We need a stop for the linkage of an indoor circuit breaker, so that its damper need not carry the open mechanism. The stop also guides the damper's striker.

Distances run back from the plane where the linkage's horn must rest. The horn is 6 mm thick and crosses the axis, reaching at least 16 mm to each side. The bronze striker is Ø15.95, with a Ø18 rim from 32.5 to 35 mm; from there it moves 12 mm forward. The damper's body, threaded M20 × 1.5, begins at 40 mm and passes through a fixed block whose face lies at 57.5 mm. Air behind the striker must escape.

The horn rests with about 0.9 kN. While striking, it drags the striker sideways with 625 N, up to 12 mm in front of the stop. Keep within 22 mm of the axis; the wall and moving links lie beyond. 600 a year.

Stop and guide become one sleeve, screwed onto the damper's own thread. It is 57.5 mm long, so it pulls up against the block and passes the resting load straight into it.

I turn it from 27 mm hexagon bar of free-cutting steel, then zinc it. The hexagon gives a spanner its grip and leaves at least 5.5 mm of face on each side of the bore for the horn: 0.9 kN on 66 mm² is 14 MPa.

The front 20 mm is reamed to Ø16 for the striker. Behind it the bore is Ø18.5, which clears the rim and is also the tapping size for M20 × 1.5, so one drill serves both. The shoulder between the bores keeps the striker in. The thread is 19 mm deep and runs 1.5 mm past the damper's end.

A Ø3 cross hole 36 mm from the face lets the air out; the rim at its rearmost stops 1 mm short of the hole's middle.

CAD program (FreeCAD, mm):

```python
"""Stop collar. Screws onto the damper, and guides the striker. z = 0 is its face."""

import math

import FreeCAD as App
import Part
from FreeCAD import Vector

FINE = 1.5
DAMPER_AT = Vector(160, 222, 0)
DAMPER_D = 20
STRIKER_D = 16
STRIKER_GUIDE = 20
STRIKER_VENT = (3, 36)
DAMPER_BLOCK_AT = DAMPER_AT + Vector(70, 0, 0)
DAMPER_BLOCK = (25, 68, 40)
STOP_HEX, STOP_L = 27, (DAMPER_BLOCK_AT - DAMPER_AT).x - DAMPER_BLOCK[0] / 2  # the collar on which the open breaker rests, which spares the damper
STOP_THREAD_L = 19


def hexagon(across_flats):
    radius = across_flats / 2 / math.cos(math.radians(30))
    corners = [Vector(radius * math.cos(math.radians(a)), radius * math.sin(math.radians(a)), 0) for a in range(0, 360, 60)]
    return Part.Face(Part.makePolygon(corners + corners[:1]))


def drill(diameter, depth):
    """A hole down from the top of the collar."""
    return Part.makeCylinder(diameter / 2, depth, Vector(0, 0, STOP_L - depth))


piece = hexagon(STOP_HEX).extrude(Vector(0, 0, STOP_L))
piece = piece.cut(Part.makeCylinder(STRIKER_D / 2, STOP_L))
piece = piece.cut(drill(DAMPER_D - FINE, STOP_L - STRIKER_GUIDE))
piece = piece.cut(drill(DAMPER_D, STOP_THREAD_L))
piece = piece.cut(Part.makeCylinder(STRIKER_VENT[0] / 2, 2 * STOP_HEX, Vector(0, -STOP_HEX, STRIKER_VENT[1]), Vector(0, 1, 0)))

result = piece.removeSplitter()
Part.show(result)
```
